This is the body of a blank that fills an empty server drive bay. It slides in rear first. Datum: middle of its front face; x right, y back, z up.

- Bay: 76.5 × 15.5 mm inside, free to y 109. A floor stop 4 mm wide and 2.5 mm high, centred at x −28.7, must halt the body at y 89.
- Front unit: clips on with four hooks, 3.4 mm wide, at x −20.8 and 26.8. Their arms span 2.3 to 3.7 mm above and below the datum and bend 0.65 mm inward. Their 0.7 mm outward barbs catch at y 2.7. Two 2.1 mm pins sit at x −25.6 and 20.8, z −3.7.
- Load: 30 N pull on this joint.
- Air: enters by eight 3.3 mm holes at x −34, −29.6, 16 and 33, z ±3.5, and needs 100 mm² of outlet.
- Labels: flat floor at x 8 to 15, y 40 to 84.

UL 94 V-0. 500,000 a year.

At this volume the body is an injection moulding in PC-ABS V0: a box open upward, with 1.5 mm walls and 0.5° of draft. At 76 × 15 mm it has 0.25 mm a side in the bay.

The front wall thickens to 2.5 mm to carry the barbs. Its hook windows are 4 mm wide and start 1.3 mm from mid-height, which leaves the arms room to bend. The left pin gets a 2.4 mm hole and the right one a 3 mm long slot, which takes up shrinkage.

A slot 4.6 mm wide ends square at y 89 to meet the stop. The rear wall has 27 vents of 2.4 mm, 122 mm² in all. The floor's rear edge is cut at 30° underneath to lead into the bay, and the lip above slopes too.

The gate sits in a well 0.6 mm deep under the floor, so its stub cannot scrape. A round pad above keeps the thickness, clear of the labels.

The part in FreeCAD (millimetres):

```python
"""Tray. The origin is the middle of the front face's lower edge, 7.5 below the brief's datum."""

import math

import FreeCAD as App
import Part
from FreeCAD import Vector

WIDTH, HEIGHT = 76, 15
DRAFT = 0.5
PLAY = 0.3
WALL, RIB, FOOT_R, INSIDE_R = 1.5, 1.2, 0.8, 0.5
ROOM_END, FLOOR_END, LENGTH = 97, 99.5, 104
LIP_UNDER, LIP_DROP = 13.4, 0.6
ENTRY, ENTRY_L, SILL_Z = 30, 2.5, 2.4  # lead-in under the floor's rear edge, and the sill over it
FRONT_T, FRONT_TOP = 2.5, 13.2  # below its rim the front wall thickens, to carry the front unit's hooks
VENT_D, VENT_PITCH, VENT_X0, VENT_PLACES = 2.4, 3.85, -33.2, 18
UPPER_Z, UPPER_GAPS = 11.7, (3, 13)
LOWER_Z, LOWER_GAPS = 5.3, (0, 1, 2, 4, 5, 14, 15)
SHELF_Z = 9  # shelf behind the rear wall, tied to the lip by a rib at each upper gap
KEY_X, KEY_W, KEY_TOP, KEY_START = -28.7, 4.6, 5, 89
PAD_Y, PAD_D, PAD_EDGE, PAD_H = 52.5, 11.8, 0.9, 0.6
WELL_D, GATE_D, STUB_H = 10, 1.5, 0.5  # well under the pad, which keeps the gate's stub off the sliding face
EDGE_R = 0.4
INLET_D = 3.3
HOOK_XS = (-20.8, 26.8)
HOOK_W = 3.4
CATCH_Z = 3.7
CATCH_PLAY, WEDGE = 0.15, 0.2  # room for the barbs to click, which a wedge at their roots takes up
WINDOW_Z, WINDOW_TOP = 1.3, CATCH_Z + WEDGE - CATCH_PLAY  # the hooks' windows leave them room to bend
PILOTS = [(-25.6, -CATCH_Z), (20.8, -CATCH_Z)]
PILOT_HOLE = 2.4
FRONT_INLETS = [(x, z) for x in (-34, -29.6, 16, 33) for z in (3.5, -3.5)]
WINDOW_W = HOOK_W + 2 * PLAY


def lean(run):
    """How far a drafted side leans over the run."""
    return run * math.tan(math.radians(DRAFT))


def prism(points, direction):
    """Closed polygon, extruded."""
    return Part.Face(Part.makePolygon(points + points[:1])).extrude(direction)


def across(outline):
    """Outline of (y, z) points, extruded past both sides of the tray."""
    return prism([Vector(-WIDTH, y, z) for y, z in outline], Vector(2 * WIDTH, 0, 0))


def front_holes(window_top, depth):
    """Inlets, hook windows and pilot holes of the front wall; the right pilot has a slot, which takes up shrinkage."""
    back_y = Vector(0, 1, 0)
    holes = []
    for x in HOOK_XS:
        for side in (1, -1):
            window_h = window_top - WINDOW_Z
            z = HEIGHT / 2 + side * (WINDOW_Z + window_top) / 2
            window = Part.makeBox(
                WINDOW_W, depth, window_h, Vector(x - WINDOW_W / 2, 0, z - window_h / 2)
            )
            corners = [e for e in window.Edges if e.BoundBox.YLength > depth / 2]
            holes.append(window.makeFillet(PLAY, corners))

    for x, z in FRONT_INLETS:
        holes.append(Part.makeCylinder(INLET_D / 2, depth, Vector(x, 0, HEIGHT / 2 + z), back_y))

    r = PILOT_HOLE / 2
    x, z = PILOTS[0]
    holes.append(Part.makeCylinder(r, depth, Vector(x, 0, HEIGHT / 2 + z), back_y))

    x, z = PILOTS[1][0], HEIGHT / 2 + PILOTS[1][1]
    p1, p2 = Vector(x - PLAY, 0, z - r), Vector(x + PLAY, 0, z - r)
    p3, p4 = Vector(x + PLAY, 0, z + r), Vector(x - PLAY, 0, z + r)
    slot = Part.Wire(
        [
            Part.LineSegment(p1, p2).toShape(),
            Part.Arc(p2, Vector(x + PLAY + r, 0, z), p3).toShape(),
            Part.LineSegment(p3, p4).toShape(),
            Part.Arc(p4, Vector(x - PLAY - r, 0, z), p1).toShape(),
        ]
    )
    holes.append(Part.Face(slot).extrude(Vector(0, depth, 0)))
    return holes


def tray_outside(length):
    """The tray's drafted section, run back from its front face."""
    foot = WIDTH / 2 - lean(HEIGHT)
    outside = prism(
        [
            Vector(-foot, 0, 0),
            Vector(foot, 0, 0),
            Vector(WIDTH / 2, 0, HEIGHT),
            Vector(-WIDTH / 2, 0, HEIGHT),
        ],
        Vector(0, length, 0),
    )
    feet = [
        e for e in outside.Edges if e.BoundBox.YLength > length / 2 and e.CenterOfMass.z < HEIGHT / 2
    ]
    return outside.makeFillet(FOOT_R, feet)


def tray_room():
    top = WIDTH / 2 - WALL
    bottom = top - lean(HEIGHT - WALL)
    section = prism(
        [
            Vector(-bottom, 0, WALL),
            Vector(bottom, 0, WALL),
            Vector(top, 0, HEIGHT),
            Vector(-top, 0, HEIGHT),
        ],
        Vector(0, LENGTH, 0),
    )
    profile = across(
        [
            (FRONT_T + lean(FRONT_TOP - WALL), WALL),  # thick part of the front wall
            (FRONT_T, FRONT_TOP),
            (WALL, HEIGHT),
            (ROOM_END, HEIGHT),
            (ROOM_END - lean(HEIGHT - WALL), WALL),
        ]
    )
    room = section.common(profile)
    crease = Vector(0, FRONT_T, FRONT_TOP)
    edge = min(room.Edges, key=lambda e: e.CenterOfMass.distanceToPoint(crease))
    room = room.makeFillet(WALL, [edge])
    return room.makeFillet(
        INSIDE_R, [e for e in room.Edges if e.CenterOfMass.z < HEIGHT / 2 + WALL]
    )


back, entry = ROOM_END + WALL, FLOOR_END - ENTRY_L
vent_x = [VENT_X0 + i * VENT_PITCH for i in range(VENT_PLACES)]
tray = tray_outside(LENGTH)

# lead-ins above and below the lip
for outline in (
    [(back, HEIGHT), (LENGTH, HEIGHT - LIP_DROP), (LENGTH, HEIGHT)],
    [(FLOOR_END, 0), (LENGTH, 0), (LENGTH, LIP_UNDER)],
    [(entry, 0), (LENGTH, 0), (LENGTH, (LENGTH - entry) * math.tan(math.radians(ENTRY)))],
):
    tray = tray.cut(across(outline))
tray = tray.cut(tray_room())

# cored out under the lip
side = WIDTH / 2 - WALL
lefts = [-side] + [vent_x[i] + RIB / 2 for i in UPPER_GAPS]
rights = [vent_x[i] - RIB / 2 for i in UPPER_GAPS] + [side]
cells = [(-side, side, SILL_Z, SHELF_Z - RIB / 2)]
cells += [(x0, x1, SHELF_Z + RIB / 2, LIP_UNDER) for x0, x1 in zip(lefts, rights)]
core_l = LENGTH + WALL - back
grow = lean(core_l)
for x0, x1, z0, z1 in cells:
    cell = Part.makeWedge(
        x0, back, z0, z0 - grow, x0 - grow,
        x1, back + core_l, z1, z1 + grow, x1 + grow,
    )
    cell = cell.makeFillet(EDGE_R, [e for e in cell.Edges if e.CenterOfMass.y < LENGTH])
    tray = tray.cut(cell)

# vents
vents = [
    (x, z)
    for z, gaps in ((UPPER_Z, UPPER_GAPS), (LOWER_Z, LOWER_GAPS))
    for i, x in enumerate(vent_x)
    if i not in gaps
]
tray = tray.cut(
    [
        Part.makeCylinder(VENT_D / 2, 2 * WALL, Vector(x, back - 2 * WALL, z), Vector(0, 1, 0))
        for x, z in vents
    ]
)

# slot through floor and rear wall
key_l = LENGTH - KEY_START
key_r = KEY_W / 2
key_end = key_r + lean(key_l)
key_z = KEY_TOP - key_r
key_sides = Part.makeWedge(
    KEY_X - key_r, KEY_START, -WALL, -WALL, KEY_X - key_end,
    KEY_X + key_r, LENGTH, key_z, key_z, KEY_X + key_end,
)
key_half = [
    Vector(KEY_X, KEY_START, key_z),
    Vector(KEY_X + key_r, KEY_START, key_z),
    Vector(KEY_X + key_end, LENGTH, key_z),
    Vector(KEY_X, LENGTH, key_z),
]
key_round = Part.Face(Part.makePolygon(key_half + key_half[:1])).revolve(
    key_half[0], Vector(0, -1, 0), 180
)
tray = tray.cut([key_sides, key_round])

tray = tray.cut(front_holes(WINDOW_TOP, 2 * FRONT_T))

# round pad over the gate
tray = tray.fuse(Part.makeCone(PAD_D / 2, PAD_D / 2 - PAD_EDGE, PAD_H, Vector(0, PAD_Y, WALL)))
# the gate's well
tray = tray.cut(Part.makeCone(WELL_D / 2, WELL_D / 2 - PAD_EDGE, PAD_H, Vector(0, PAD_Y, 0)))
# its stub at the longest
tray = tray.fuse(Part.makeCylinder(GATE_D / 2, STUB_H, Vector(0, PAD_Y, PAD_H - STUB_H)))

result = tray
Part.show(result)
```
